Please design the blade for the clockwise rotors (seen from above) of a spraying drone. Two blades make a rotor. It must lift 65 N at 2,500 rpm and 155 N at 3,900, and hold together at 4,000.

The blade folds about an upright pivot, 40 mm from the rotor's axis. A bought aluminium bush, 18 mm across and 16 mm long, goes into the blade there and turns between two 20 mm washers. A stop on the hub stands 14.6 mm inboard of the pivot; the root must turn past it, and rest against it when stowed. The next rotor's axis is 940 mm away, and I want 80 mm between the tips, so you have 390 mm from the pivot.

It flies wet, at up to 50 °C, and crews break blades often, so they must be cheap. Need: 1,200 a year.

Cheap, repeatable blades at 1,200 a year point to injection moulding, in nylon with 30% glass, over the bush.

The blade reaches 372 mm from its pivot. Its chord is widest, 64 mm (61 mm seen from above), at 105 mm from the pivot, and its angle falls from 21° to 6° at the tip, a pitch of about 11 inches. The leading edge faces clockwise.

Blade and bush, about 91 g centred 167 mm from the rotor's axis, pull 2.7 kN at 4,000 rpm. The eye is 28 mm across and 16 mm high, which leaves 10 x 16 mm beside the bush: 17 MPa on average, with a higher peak at the bush. Wet nylon at 50 °C bears that. Toward the span the bush doesn't bear, so the eye's wall is thinner there and no thick lump forms in the mould.

The section is up to 6 mm thick and tapers to 1.5 mm at the tip. Its bulk lies forward, against flutter, which I expect from about 4,500 rpm; a spin test must confirm that.

CAD program (CadQuery, mm):

```python
"""Propeller blade CW."""

from math import radians, tan
import cadquery as cq

ROOT_W = 28
ROOT_T = 16
SHANK_T = 5.6
EYE_BUSH = 18                                  # moulded into the eye
BLADE = ((28, 29, 6, 4, 0), (46, 36, 6, 16, 0), (75, 53, 6, 21, 0), (105, 61, 6, 18, 0), (140, 60, 6, 14, 0), (190, 55, 5.4, 11, 0),
         (240, 48, 4.3, 9, 0.5), (290, 39, 3.2, 7.5, 1.5), (332, 30, 2.3, 6.5, 3), (362, 24, 1.8, 6, 4.5), (372, 15, 1.5, 6, 5))
CAMBER = 0.03                                  # of the width: 65 N at 2500 rpm in hover, 155 N at 3900
BLADE_EDGE, ROOT_L, EYE_NOSE, GATE_FLAT = 0.8, 13, 11.3, 13.7


def blade_section(x, width, thick, angle, rise, full=0.0):
    """An aerofoil with its leading edge toward +Y; full = 1 swells it to the flat bar of the root. Its weight lies forward, against flutter."""
    shape = ((1, 0, 0), (0.85, 0.55, 0.17), (0.45, 0.82, 0.18), (-0.1, 0.58, 0.08), (-0.6, 0.2, 0), (-1, 0, 0))
    slope, body, bow = tan(radians(angle)), thick - BLADE_EDGE, (1 - full) * CAMBER * width
    edges = []
    for side, column in ((1, 1), (-1, 2)):
        points = [(x, s[0] * width / 2, rise + slope * s[0] * width / 2 + bow * (1 - s[0] ** 2) + side * (BLADE_EDGE / 2 + body * (full / 2 + (1 - full) * s[column]))) for s in shape]
        edges.append(cq.Edge.makeSpline([cq.Vector(*p) for p in points], parameters=[1 - s[0] for s in shape]))
    top, bottom = edges
    return cq.Wire.assembleEdges([
        top,
        cq.Edge.makeLine(top.endPoint(), bottom.endPoint()),
        bottom,
        cq.Edge.makeLine(bottom.startPoint(), top.startPoint()),
    ])


def make_propeller_blade_ccw():
    """The pivot is Z, the span X. Blades are weighed on a knife edge, and fitted in pairs whose moments differ by 0.2 % at most."""
    root = blade_section(ROOT_L, ROOT_W, SHANK_T, 0, 0, full=1)
    sections = [blade_section(*row, full=max(0, 0.75 - 0.25 * k)) for k, row in enumerate(BLADE)]
    r = ROOT_W / 2
    blade = cq.Workplane(obj=cq.Solid.makeLoft([root, *sections]))

    outline = cq.Sketch().circle(r).push([(ROOT_L / 2, 0)]).rect(ROOT_L, ROOT_W).clean()
    shank = cq.Workplane("XY", origin=(0, 0, -SHANK_T / 2)).placeSketch(outline).extrude(SHANK_T)

    # the eye; its wall is thinner toward the span, where the bush doesn't bear, so that no lump forms
    eye = cq.Workplane("XY")
    for step in (0, ROOT_T / 2):
        draft = 0.1 + 0.02 * step
        eye = (
            eye.workplane(offset=step)
            .moveTo(0, r - draft)
            .threePointArc((draft - r, 0), (0, draft - r))
            .ellipseArc(EYE_NOSE - draft, r - draft, -90, 90)
            .close()
        )
    eye = eye.loft()

    bush = cq.Workplane("XY").cylinder(ROOT_T, EYE_BUSH / 2)
    gate = cq.Workplane("YZ", origin=(-GATE_FLAT, 0, 0)).rect(2 * ROOT_W, 2 * ROOT_T).extrude(-r)
    return blade.union(shank).union(eye).union(eye.mirror("XY")).cut(bush).cut(gate)


def make_propeller_blade_cw():
    return make_propeller_blade_ccw().mirror("XZ")


result = make_propeller_blade_cw()
```
